Slack tether can sink onto the upward-facing mouth of a thruster at a vehicle's stern. This guard keeps it from the blades while the water still gets through.

Datum: thruster axis and the plane of the mouth.

- Tether: 3.7 mm thick; it doesn't bend tighter than 24 mm radius.
- Mouth: 78 mm inside, 84 mm outside.
- A fixed tail cone stands 18 mm out of the mouth. Six millimetres above the plane its radius is 14.6 mm, and it narrows upward.
- Mounting: a flat metal plate, parallel to the axis and 53 mm from it. It has two 3.4 mm holes, 24 mm apart and 5 mm above the mouth's plane.
- Flow runs both ways, with up to 40 N of thrust.
- It must come off for cleaning without removing the thruster.
- Sea water to 300 m.
- 30 a year.

A loop of this tether is at least 2 x 24 + 3.7 = 52 mm wide, so the openings can be fairly long if they stay well under that. Three rings and eight spokes give cells under 30 mm long and at most 6.9 mm wide. A loop lies on top of them.

The bars are 1.2 mm thick across the flow and 4 mm deep along it. They close about 18 % of the mouth around the tail cone, and their depth makes them stiff. The innermost ring runs round the tail cone with 1.3 mm to spare, so no bars are needed over the middle.

The grille sits at the top of a rim 9.7 mm high that continues the duct's bore and stops 0.3 mm short of it. The guard therefore hangs on the metal plate, not on the duct, and comes off alone. On that side the rim grows into a flat block with two 2.3 mm pilot holes for tapping screws.

PA12 from the powder printer suits such thin bars and needs no mould.

The part in build123d (millimetres):

```python
"""Stern guard. A grille on the stern thruster's upper mouth, which keeps slack tether from the blades.

z points down from the middle of the thruster: the mouth's plane is z = -23, and the guard's top is z = -33. The metal plate is at x = 53.
"""

from build123d import *

SIDES = (1, -1)
PILOT = {2.2: 1.7, 2.9: 2.3, 4.2: 3}  # pilot holes of tapping screws
DUCT_BORE_R = 39
DUCT_HALF = 23
DUCT_EXIT_R = 42
PAD_H = 53
HUB_R = 20
GUARD_H, GUARD_RINGS_R, GUARD_SPOKES, GUARD_BAR, GUARD_SCREW_Y = 10, (16.5, 24, 31.5), 8, (1.2, 4), 12


def facing(origin, z_dir, x_dir=None):
    return Location(Plane(origin=origin, z_dir=z_dir, x_dir=x_dir))


DOWN = (Align.CENTER, Align.CENTER, Align.MAX)
PAD_FACE = facing((PAD_H, 0, 0), (1, 0, 0), (0, 1, 0))
GUARD_PLACES = [PAD_FACE * Pos(s * GUARD_SCREW_Y, -DUCT_HALF - GUARD_H / 2) for s in SIDES]

bar_t, bar_h = GUARD_BAR
top = Plane.XY.offset(-DUCT_HALF - GUARD_H)
with BuildPart() as guard:
    with BuildSketch(top):
        Circle(DUCT_EXIT_R)
        with Locations((PAD_H, 0)):
            RectangleRounded(PAD_H - HUB_R, 2 * GUARD_SCREW_Y + GUARD_H, 1, align=(Align.MAX, Align.CENTER))
        Circle(DUCT_BORE_R, mode=Mode.SUBTRACT)
    extrude(amount=GUARD_H - 0.3)
    with BuildSketch(top):
        for r in reversed(GUARD_RINGS_R):
            Circle(r + bar_t / 2)
            Circle(r - bar_t / 2, mode=Mode.SUBTRACT)
        with PolarLocations(GUARD_RINGS_R[0], GUARD_SPOKES):
            Rectangle(DUCT_BORE_R + 1 - GUARD_RINGS_R[0], bar_t, align=(Align.MIN, Align.CENTER))
    extrude(amount=bar_h)
    with Locations(*GUARD_PLACES):
        Cylinder(PILOT[2.9] / 2, 9, align=DOWN, mode=Mode.SUBTRACT)

result = guard.part
```
